Please design the top of a floor-standing control cabinet. It closes a welded sheet body and is also what the crane lifts by.

Datum: on the centreline, 240 mm forward of the back edge; x towards the door, y to the right seen from the door. The body's outline runs from x −240 to 220 and y −330 to 330, with 5 mm outside corner radii. A cable entry frame, 150 × 40 mm, lies along x, centred at (−60, −280), with M5 screws at x −142 and 22; its cable passage is 136 × 24 mm. A 3 kg braking resistor sits on M5 screws at (−180, −217) and (−180, 97). Four M8 lifting eyes carry the complete cabinet, about 150 kg. Place them where you like. 25 a year, indoors, oily air.

A flat plate does this job, stiffened under each eye. It is 3 mm DC01, laser-cut to the body's outline, 460 × 660 mm with 5 mm corners, so that it can be seam-welded flush all round and coated with the case.

Lifting decides where the eyes go. If only two of the four pull, each takes 150 × 9.81 / 2 = 740 N. In the middle of the sheet that would dish it, so the 9 mm eye holes sit near the corners at x −205 and 185, y ±285. That is 35 mm from the front and back edges and 45 mm from the sides, where the welded walls take the pull.

That is for a straight pull. Slings at 45° to one hook also draw each eye sideways with 740 N, some 20 mm above the sheet. These 15 N·m would bend the bare sheet round the eye's 20 mm collar with 6 × 15 000 / (2π × 10 × 3²) = 160 N/mm², and DC01 may yield at 140, so each eye screws into a 50 × 50 × 10 mm plate of S235, tapped M8 and welded all round under the sheet before the roof goes on the case; round its edge the same sideways pull gives only about 64 N/mm². The eye's 13 mm thread passes the sheet and fills the plate's 10 mm, so it needs no nut. The plates end 10 mm inside the front and back edges, clear of the walls.

The cable opening is 140 × 30 mm with 4 mm corners. It clears the 136 × 24 mm passage and stays hidden under the 150 × 40 mm frame. The frame and resistor get 5.5 mm holes for M5 screws.

The model, in build123d:

```python
"""Cabinet roof."""

from build123d import *

UP = (0, 0, 1)
RIGHT = (1, 0, 0)
BACK = (0, 1, 0)
UNDER = (Align.CENTER, Align.CENTER, Align.MAX)
CLEAR = {4: 4.5, 5: 5.5, 6: 6.6, 8: 9, 10: 11, 12: 13.5, 16: 17.5}  # ISO 273, medium


def frame(origin, z=UP, x=None):
    return Plane(origin, x_dir=x or (RIGHT if abs(Vector(z).X) < 0.5 else BACK), z_dir=z).location


def grid(xs, ys, zs):
    return [(x, y, z) for x in xs for y in ys for z in zs]


def pair(half, middle=0):
    return (middle - half, middle + half)


def point(place, *at):
    return (place * Pos(*at)).position


def transfer(onto, places, pattern, z):
    """The hole pattern of mating pieces, on the face z of the frame that they are screwed to."""
    return [(round(p.X, 3), round(p.Y, 3), z) for at in places for p in (point(onto.inverse() * at, *q) for q in pattern)]


TRAY_SLOT_Y = -860
BEND_R = 1.5  # inside radius in thicknesses
CABINET_AT = Pos(-2075, -580)
CABINET_D = 480
CABINET_W = 660
LID_T = 3
SHELL_T = 2
SHELL_D = 460
EYES = grid((-205, 185), pair(285), [LID_T])
EYE_PLATE = (50, 50, 10)  # S235, welded under each eye and tapped M8: slanting slings would bend the bare sheet
ENTRY_ON = Pos(-60, TRAY_SLOT_Y - CABINET_AT.position.Y, LID_T)
ON_ROOF = {"Cable entry": ENTRY_ON, "Braking resistor": Pos(-180, -60, LID_T) * Rot(0, 0, 90)}
LUG = 14
LUG_T = 3
UNITS = {
    "Grease distributor": (36, 38, 18, ()), "Cable entry": (150, 40, 16, ()), "Cable cleat": (32, 20, 17, ()),
    "Junction box": (95, 105, 55, ("bus out", "bus in")),
    "Valve block": (108, 30, 50, ("air", "left close", "left open", "right close", "right open", "coils")),
    "IO module": (130, 30, 26, ("part", "valve", "pressure", "jaws", "bus")),
    "Pressure switch": (34, 30, 120, ("signal", "air")), "Part sensor": (30, 20, 40, ("signal",)), "Jaw sensor": (30, 20, 40, ("signal",)),
    "Servo drive": (230, 90, 190, ("mains", "DC link", "resistor", "24 V", "bus", "STO", "brake 24 V", "encoder", "motor")),
    "Motion controller": (120, 140, 90, ("field", "output 24 V", "24 V", "safety", "drives")),
    "Safety controller": (110, 90, 115, ("24 V", "relays", "gate", "dump valve", "contactors", "motion", "button", "STO", "resistor", "switches")),
    "Safety relay": (100, 23, 110, ("in", "coil", "out")), "Contactor": (85, 45, 95, ("in", "coil", "out")),
    "Power supply": (125, 60, 120, ("in", "24 V")), "Breaker": (90, 54, 75, ("out", "in")), "Line filter": (220, 60, 85, ("in", "out")),
    "Braking resistor": (300, 100, 90, ("power", "thermal switch")), "Terminal row": (60, 260, 50, ("in", "out")),
    "Air service unit": (180, 60, 70, ("in", "dump valve", "out")),
}


def lug_holes(name):
    return grid(pair((UNITS[name][0] + LUG) / 2), [0], [LUG_T])


def holes(spots, normal, d, depth, sink=0):
    """Holes into the face with this outward normal, countersunk at 90 degrees to the diameter sink."""
    with Locations(*[frame(spot, normal) for spot in spots]):
        Cylinder(d / 2, depth, align=UNDER, mode=Mode.SUBTRACT)
        if sink:
            Cone(d / 2, sink / 2, (sink - d) / 2, align=UNDER, mode=Mode.SUBTRACT)


def blank(outline, thickness, radius=0):
    with BuildSketch(mode=Mode.PRIVATE) as sketch:
        Polygon(*outline, align=None)
        if radius:
            fillet(sketch.vertices(), radius)
    extrude(sketch.sketch, thickness, dir=UP)


def oblong(xs, ys):
    return [(xs[0], ys[0]), (xs[1], ys[0]), (xs[1], ys[1]), (xs[0], ys[1])]


def cabinet_lid():
    blank(oblong((-CABINET_D / 2, SHELL_D - CABINET_D / 2), pair(CABINET_W / 2)), LID_T, (BEND_R + 1) * SHELL_T)


with BuildPart() as roof:
    cabinet_lid()
    with Locations(*[(x, y, 0) for x, y, _ in EYES]):
        Box(*EYE_PLATE, align=UNDER)
    holes(EYES, UP, CLEAR[8], LID_T)
    holes(EYES, UP, 8, LID_T + EYE_PLATE[2])
    for name, on in ON_ROOF.items():
        holes(transfer(Location(), [on], lug_holes(name), LID_T), UP, CLEAR[5], LID_T)
    with BuildSketch(Plane(ENTRY_ON)):
        RectangleRounded(140, 30, 4)
    extrude(amount=-LID_T, mode=Mode.SUBTRACT)

result = roof.part
```
